The lower half of a floor grinder's gearbox also encloses the spinning tools under it, in slurry and dust. Measured from the joint with the cover, midway between two upright output shafts 304 mm apart: each bearing housing enters from below with a 90 mm spigot and seats 94 mm down, on four M6 screws at 108 mm; a 312 mm gear turns on each shaft 52 to 64 mm down; an idler axle with a 16 mm foot stands 13 mm left and 93.8 mm back, its shoulder 68 mm down; a suction elbow (M36x1.5, 140 mm left) and two water elbows (M12x1.5, 85 mm either side) screw in from the rear, 115 mm down. The tools sweep 169 mm about each shaft and push up with 930 N a head, the floor is 184 mm down with a rubber skirt closing the last gap, added weight helps the grinding, and 300 are needed a year.

Weight is welcome and the shape is a closed tub above an open shroud, so I cast it in grey iron, in sand, which suits 300 a year. One 10 mm web separates oil from tools. The tub wall rises from it and the shroud's rim hangs below, 203 mm from the line between the shafts.

The gears reach 156 mm from their shafts. A raw casting could stray into them, so the tub is cast with 2.5 mm of stock and milled to 159.5 mm, leaving 3.5 mm. The cut stops at a ledge 70 mm down, just below the gears. The remaining 12.5 mm of wall takes fourteen M6 cover screws and two dowels.

Bosses thicken the web to 20 mm at the housings, so the spigots get a long seat, and a chamfer leads their O-rings in. Two more bosses take M16 drain plugs from below. These stand only under the web, because another 6 mm of boss above the tub's floor would keep about 0.8 litres of old oil from draining. The 14 mm of iron there takes the plugs' 12 mm of thread. The rim runs straight along the rear, so all three elbows screw into a nearly flat wall.

The part in build123d (millimetres):

```python
"""Gear case. The origin is on the floor, midway between the shafts and 184 mm under the joint with the cover; z points up, +x to the left and +y to the rear."""

import math
from collections import namedtuple
from build123d import *

UP, CUT = (Align.CENTER, Align.CENTER, Align.MIN), Mode.SUBTRACT
X, Y, Z = Vector(1, 0, 0), Vector(0, 1, 0), Vector(0, 0, 1)
SIDES = (1, -1)  # left, right
PITCH = {3: 0.5, 4: 0.7, 5: 0.8, 6: 1, 8: 1.25, 10: 1.5, 12: 1.75}
Bore = namedtuple("Bore", "kind d at along depth pitch")  # kind: drill, tap (both through), ream, blind (tapped) or flat (a flat floor)
Gear = namedtuple("Gear", "module teeth helix low high")


def sin(angle):
    return math.sin(math.radians(angle))


def cos(angle):
    return math.cos(math.radians(angle))


def polar(radius, angle, x=0, y=0):
    return (x + radius * cos(angle), y + radius * sin(angle))


def circle_of(count, diameter, start=0, x=0, y=0):
    return [polar(diameter / 2, start + 360 * k / count, x, y) for k in range(count)]


def corners(x, y, cx=0, cy=0):
    return [(cx + i * x, cy + j * y) for i in SIDES for j in SIDES]


def on(places, z):
    return [Vector(x, y, z) for x, y in places]


def bores(kind, d, points, depth, along=-Z, pitch=None):
    return [Bore(kind, d, Vector(p), Vector(along).normalized(), depth, pitch or PITCH.get(d)) for p in points]


def facing(point, way, x=None):
    """The place of a part whose z points along way."""
    way = Vector(way).normalized()
    return Location(Plane(origin=point, z_dir=way, x_dir=x or (Y if abs(way.X) > 0.9 else (X - way * way.X))))


def pitch_radius(gear):
    return gear.module * gear.teeth / cos(gear.helix) / 2


HEAD_X = 152
HEADS = [(HEAD_X, 0), (-HEAD_X, 0)]
RIM_R, RIM_LOW, PARTING = 203, 44, 98
CASE_R, TUB_R = 172, 159.5
TUB_STOCK, TUB_LEDGE = 2.5, 114  # the tub's wall is milled down to a ledge, so the gears clear it by 3.5 mm however the casting strays
CEILING = 94
TUB_FLOOR = 104
CASE_TOP = 184
BOSS_LOW, BOSS_HIGH, HOUSING_SEAT = 90, 110, 90
PORT_Z, DUST_X, WATER_X = 69, 140, 85  # each head has a water inlet
HOSE_R = 20
Elbow = namedtuple("Elbow", "thread bore hose reach seat mouth")  # its socket takes the outside of the hose, from seat to mouth
DUST_ELBOW = Elbow(36, 30, 2 * HOSE_R, 26, 25, 45)
WATER_ELBOW = Elbow(12, 6, 10, 16, 16, 32)
COVER_BOLTS = [polar(166, a + turn, x) for (x, _), turn in zip(HEADS, (0, 180)) for a in (-90, -45, 0, 45, 90)] + corners(50, 166)
DOWELS = [polar(166, 22, HEAD_X), polar(166, 202, -HEAD_X)]
HOUSING_PCD = 108
CASE_COVER_HOLES = bores("blind", 6, on(COVER_BOLTS, CASE_TOP), 15)
CASE_DOWEL_HOLES = bores("ream", 6, on(DOWELS, CASE_TOP), 13)
CASE_HOUSING_HOLES = bores("blind", 6, on([p for x, y in HEADS for p in circle_of(4, HOUSING_PCD, 45, x, y)], BOSS_LOW), 13, Z)
CASE_PLUG_HOLES = bores("tap", 16, on([(-28, 124), (28, -124)], BOSS_LOW), TUB_FLOOR - BOSS_LOW, Z, 1.5)  # they open level with the tub's floor, so the old oil drains
CASE_PORT_HOLES = [h for elbow, x in ((DUST_ELBOW, DUST_X), (WATER_ELBOW, WATER_X), (WATER_ELBOW, -WATER_X)) for h in bores("tap", elbow.thread, [(x, RIM_R, PORT_Z)], 11, -Y, 1.5)]
PINION, IDLER, DRIVEN = Gear(3, 23, 15, 146, 176), Gear(3, 38, -15, 142, 180), Gear(3, 70, 15, 146, 176)
FIRST_MESH, SECOND_MESH = pitch_radius(PINION) + pitch_radius(IDLER), pitch_radius(IDLER) + pitch_radius(DRIVEN)
IDLER_ANGLE = math.degrees(math.acos((FIRST_MESH ** 2 + HEAD_X ** 2 - SECOND_MESH ** 2) / (2 * FIRST_MESH * HEAD_X)))
IDLER_AT = polar(FIRST_MESH, IDLER_ANGLE)
AXLE_FOOT = 116
CASE_AXLE_HOLE = bores("ream", 16, on([IDLER_AT], AXLE_FOOT), 14)


def post(d, z0, z1, places=((0, 0),), mode=Mode.ADD):
    with Locations(*on(places, z0)):
        Cylinder(d / 2, z1 - z0, align=UP, mode=mode)


def block(x0, x1, y0, y1, z0, z1, mode=Mode.ADD):
    with Locations(((x0 + x1) / 2, (y0 + y1) / 2, (z0 + z1) / 2)):
        Box(abs(x1 - x0), abs(y1 - y0), abs(z1 - z0), mode=mode)


def outline(points, plane=Plane.XY):
    """A face inside these corners; a third number rounds its corner."""
    face = Face(Wire.make_polygon([p[:2] for p in points]))
    for x, y, radius in (p for p in points if len(p) > 2):
        face = face.fillet_2d(radius, [face.vertices().sort_by_distance((x, y, 0))[0]])
    return plane * face


def drill(holes):
    """Threads stand at their major diameter; a blind one runs on three pitches at the tap drill's size, to its point."""
    tools = []
    for h in holes:
        r, core = h.d / 2, (h.d - (h.pitch or 0)) / 2
        if h.kind == "blind":
            shape = [(0, -1), (r, -1), (r, h.depth), (core, h.depth), (core, h.depth + 3 * h.pitch), (0, h.depth + 3 * h.pitch + core / math.tan(math.radians(70)))]
            tools.append(facing(h.at, h.along) * Solid.revolve(outline(shape, Plane.XZ), 360, Axis.Z))
        else:
            tools.append(Solid.make_cylinder(r, h.depth + 0.5 + 0.5 * (h.kind != "flat"), Plane(origin=h.at - h.along * 0.5, z_dir=h.along)))
    add(tools, mode=CUT)


def oblong(section, mode=Mode.ADD):
    """A section of (distance from the line between the heads, z) run all round the deck."""
    end = Solid.revolve(outline(section, Plane.YZ), 180, Axis.Z)
    side = Solid.extrude(outline(section, Plane.YZ.offset(-HEAD_X)), X * 2 * HEAD_X)
    add([Pos(-HEAD_X, 0) * end, side, Pos(HEAD_X, 0) * Rot(0, 0, 180) * end, Rot(0, 0, 180) * side], mode=mode)


def boss(d, foot, top, places):
    """A cast boss with 2 degrees of draft and a fillet at its foot."""
    r, way = d / 2, math.copysign(1, top - foot)
    root = r + abs(top - foot) * math.tan(math.radians(2))
    blend = min(3, abs(top - foot) - 1)
    shape = Solid.revolve(outline([(0, foot - way), (root + blend + 0.5, foot - way), (root + blend + 0.5, foot), (root, foot, blend), (r, top), (0, top)], Plane.XZ), 360, Axis.Z)
    add([Pos(x, y) * shape for x, y in places])


def case_casting(stock=0):
    """The gear case with its faces and tub milled, but not yet bored. With stock, it is as it leaves the sand, and the idler axle's boss is that much higher."""
    with BuildPart() as case:
        oblong([(0, CEILING), (RIM_R - 10.5, CEILING, 4), (RIM_R - 9, RIM_LOW, 2), (RIM_R - 1, RIM_LOW, 2), (RIM_R, PARTING), (RIM_R - 0.2, TUB_FLOOR, 4), (CASE_R + 1.3, 115, 6),
                (CASE_R, CASE_TOP + 3), (TUB_R - TUB_STOCK, CASE_TOP + 3), (TUB_R - TUB_STOCK - 1.5, TUB_FLOOR, 5), (0, TUB_FLOOR)])
        boss(126, TUB_FLOOR, BOSS_HIGH, HEADS)
        for places, d in ((HEADS, 126), ([(h.at.X, h.at.Y) for h in CASE_PLUG_HOLES], 32)):
            boss(d, CEILING, BOSS_LOW - 3, places)
        boss(34, TUB_FLOOR, AXLE_FOOT + stock, [IDLER_AT])
        if not stock:
            block(-400, 400, -250, 250, CASE_TOP, 200, CUT)
            oblong([(TUB_R - 20, TUB_LEDGE), (TUB_R, TUB_LEDGE), (TUB_R, 200), (TUB_R - 20, 200)], CUT)
            post(134, BOSS_LOW - 4, BOSS_LOW, HEADS, CUT)
            post(40, BOSS_LOW - 4, BOSS_LOW, [(h.at.X, h.at.Y) for h in CASE_PLUG_HOLES], CUT)
    return case.part


with BuildPart() as case:
    add(case_casting())
    post(HOUSING_SEAT, BOSS_LOW, BOSS_HIGH, HEADS, CUT)
    with Locations(*on(HEADS, BOSS_LOW)):  # lead-in for the O-ring
        Cone(HOUSING_SEAT / 2 + 1, HOUSING_SEAT / 2, 1, align=UP, mode=CUT)
    drill(CASE_COVER_HOLES + CASE_HOUSING_HOLES + CASE_PLUG_HOLES + CASE_PORT_HOLES + CASE_DOWEL_HOLES + CASE_AXLE_HOLE)

result = case.part
```
